A field crew swaps the battery of a small rover through an opening in its flat rear face, and this door closes it. Y is measured from the middle, z from the ground, in mm.
- Opening: y -28.5 to 28.5, z 92 to 160.5.
- Beside it a notch for the battery's plug: y 23 to 35, z 152 to 163. It must be covered too.
- Threaded M3 inserts in the face: (-33.5, 96), (33.5, 96), (-33.5, 157), (33.5, 148).
- The face is 76 wide; nothing may stand out beyond it.
- The battery, 0.29 kg, rests against the door. On a shaker it reaches 20 g, so it pushes with 57 N.
- The battery's label must be readable with the door shut.
- Blown dry sand outside.
- Two doors a year.

The label must show, so the door is clear acrylic, and being flat it is cut by laser from 2 mm sheet.

It laps the opening and the notch by at least 0.5 mm. A step at the upper right covers the notch and reaches that corner's screw, which sits lower than its partner to stay clear of the plug.

Ears of 3.8 mm radius surround the four 3.4 mm holes and leave 2.1 mm of material. They reach y ±37.3, just inside the 76 mm face.

The ears are the weak place. With a quarter of 57 N at each screw, 4.5 mm from the door's edge, the bending stress is 14.3 x 4.5 / (7.6 x 2² / 6) = 12.7 MPa. Cast acrylic stands several times that, so 2 mm is enough.

CAD program (build123d, mm):

```python
"""Battery door, drawn flat: x here is the rover's y, y here is its height z, and z = 0 here lies on the rear face."""

import math
from build123d import *

CLEAR = {2: 2.4, 2.5: 2.9, 3: 3.4, 4: 4.5, 5: 5.5}  # clearance holes
BATTERY, BATTERY_Z = (38, 56, 68), 92  # six 18650 cells with their strips, protection board and sleeve
BAY_PLAY = 0.5
BAY_HALF, BAY_TOP = BATTERY[1] / 2 + BAY_PLAY, BATTERY_Z + BATTERY[2] + BAY_PLAY
LEAD_NOTCH = (23, 35, 152, 163)  # y from, y to, z from, z to
DOOR_THICK, DOOR_LAP, DOOR_EAR = 2, 0.5, 3.8
DOOR_SCREWS = [(-33.5, 96), (33.5, 96), (-33.5, 157), (33.5, 148)]
CUT = Mode.SUBTRACT

with BuildPart() as door:
    with BuildSketch() as sketch:
        with Locations((0, (BATTERY_Z + BAY_TOP) / 2)):
            Rectangle(2 * (BAY_HALF + DOOR_LAP), BAY_TOP - BATTERY_Z + 2 * DOOR_LAP)
        with Locations((LEAD_NOTCH[0] - DOOR_LAP, DOOR_SCREWS[3][1])):
            Rectangle(DOOR_SCREWS[3][0] + DOOR_EAR - LEAD_NOTCH[0] + DOOR_LAP, LEAD_NOTCH[3] + DOOR_LAP - DOOR_SCREWS[3][1], align=Align.MIN)
        with Locations(*[(y - math.copysign(DOOR_EAR, y), z) for y, z in DOOR_SCREWS]):
            SlotCenterToCenter(2 * DOOR_EAR, 2 * DOOR_EAR)
        with Locations(*DOOR_SCREWS):
            Circle(CLEAR[3] / 2, mode=CUT)
    extrude(amount=DOOR_THICK)

result = door.part
```
